- Closes the ear end of a handset and holds the earpiece in it.
- Datum: centre of the cup's rim plane; depths are measured outward from it.
- The cup's rim is 57 mm across, and the cap should continue its outline.
- A 2 mm ABS floor lies in the cup, its outer face in the rim plane. It has two windows, 8.4 x 2.9 mm, centred 18.8 mm either side of the middle.
- Beside them, pegs stand out 2.5 mm from the floor, reaching 26.1 mm from the middle.
- Earpiece: 30 mm across, 10.6 mm high, its back against the floor. A foam ring, 1.4 mm when squeezed, goes in front of it.
- Sound must get out through the middle.
- No visible screws, yet a repairer must get it off without breaking it.
- 20,000 a year.

No visible screws and a cap that comes off again mean snap hooks, so it is moulded in ABS, which bends enough for them.

The wall is 2 mm. The outside narrows from 57 mm at the rim to a rounded face 14 mm out, and the inner face lies at 12 mm, which is earpiece plus squeezed foam. A ring with a 30.4 mm bore, 4 mm high, centres both. Seven 2 mm holes in the middle let the sound out.

Two hooks, 8 mm wide, rise from the inner face through the windows. Starting that deep makes them 14.8 mm long, so bending them 0.7 mm to pass costs 1.5 x 2.4 x 0.7/14.8² = 1.2% strain. The barbs' backs slope so that the cap can be prised off. They rise 0.8 mm over 0.8 mm, which is 45° and slides if friction stays below 0.8/0.8 = 1; ABS on ABS has about 0.6 to 0.8. A rise of 0.5 mm would slide only below 0.5/0.8 = 0.63, so the hooks could lock and break. A 0.2 mm gap and a chamfer at the rim give a blade its start.

Each barb needs a slide in the mould.

The part in FreeCAD (millimetres):

```python
"""Ear cap. The origin is the centre of the cup's rim plane; z points into the handset, so depths outward are negative."""

import math

import FreeCAD as App
import Part
from FreeCAD import Vector

THIN = 2.0
PLAY = 0.2
CUP_R = 28.5
CAP_H, CAP_FACE_R, CAP_CHAMFER, CAP_GAP = 14, 26.8, 0.5, 0.2
CAP_FLOOR = THIN - CAP_H
CATCH_W = 8
CATCH_Y = 20.2
BARB = 0.8
BARB_Z = THIN + BARB
EAR_D = 30


def peg(d, root, tip, taper=0.6):
    """A drafted pin, boss or hole along z, d across at its tip."""
    h = abs(tip - root)
    return Part.makeCone(d / 2 + h * math.tan(math.radians(taper)), d / 2, h, Vector(0, 0, root), Vector(0, 0, tip - root))


def pad(w, l, root, tip, taper=1):
    """A drafted block or pocket along z, w x l at its tip."""
    grow = abs(tip - root) * math.tan(math.radians(taper))
    outlines = []
    for x, y, z in [(w / 2 + grow, l / 2 + grow, root), (w / 2, l / 2, tip)]:
        outlines.append(Part.makePolygon([Vector(-x, -y, z), Vector(x, -y, z), Vector(x, y, z), Vector(-x, y, z), Vector(-x, -y, z)]))
    return Part.makeLoft(outlines, True, True)


seat_d = EAR_D + 2 * PLAY
rings = [(0, 1), (5, 6)]

# the barb's back slopes at 45°, so that the cap can be prised off at the seam
profile = [(-1.4, CAP_FLOOR), (BARB + 0.2, CAP_FLOOR), (BARB + 0.05, -CAP_GAP), (0, -CAP_GAP), (0, THIN), (BARB, BARB_Z), (BARB, BARB_Z + 0.3),
           (-0.4, THIN + 2.9), (-1.2, THIN + 2.9)]
points = [Vector(-CATCH_W, CATCH_Y + y, z) for y, z in profile]
hook = Part.Face(Part.makePolygon(points + points[:1])).extrude(Vector(2 * CATCH_W, 0, 0))
hook = hook.common(pad(CATCH_W, 60, CAP_FLOOR, THIN + 3, taper=0.6))

cover = Part.makeCone(CAP_FACE_R, CUP_R, CAP_H - CAP_GAP, Vector(0, 0, -CAP_H))
face_edge = min(cover.Edges, key=lambda e: e.CenterOfMass.z)
cover = cover.makeFillet(4.5, [face_edge])
top = max(cover.Faces, key=lambda f: f.CenterOfMass.z)
cover = cover.makeThickness([top], -THIN, 1e-4)
rim = max(cover.Faces, key=lambda f: f.CenterOfMass.z)
rim_edge = max(rim.Edges, key=lambda e: e.Length)
cover = cover.makeChamfer(CAP_CHAMFER, [rim_edge])

seat = peg(seat_d + 2.4, CAP_FLOOR, CAP_FLOOR + 4).cut(peg(seat_d, CAP_FLOOR + 4, CAP_FLOOR))
cover = cover.fuse([seat, hook, hook.rotated(Vector(0, 0, 0), Vector(0, 0, 1), 180)])

vent = peg(2, -CAP_H, CAP_FLOOR, 3)
for radius, count in rings:
    for i in range(count):
        angle = 2 * math.pi * i / count
        cover = cover.cut(vent.translated(Vector(radius * math.cos(angle), radius * math.sin(angle), 0)))

result = cover.removeSplitter()
Part.show(result)
```
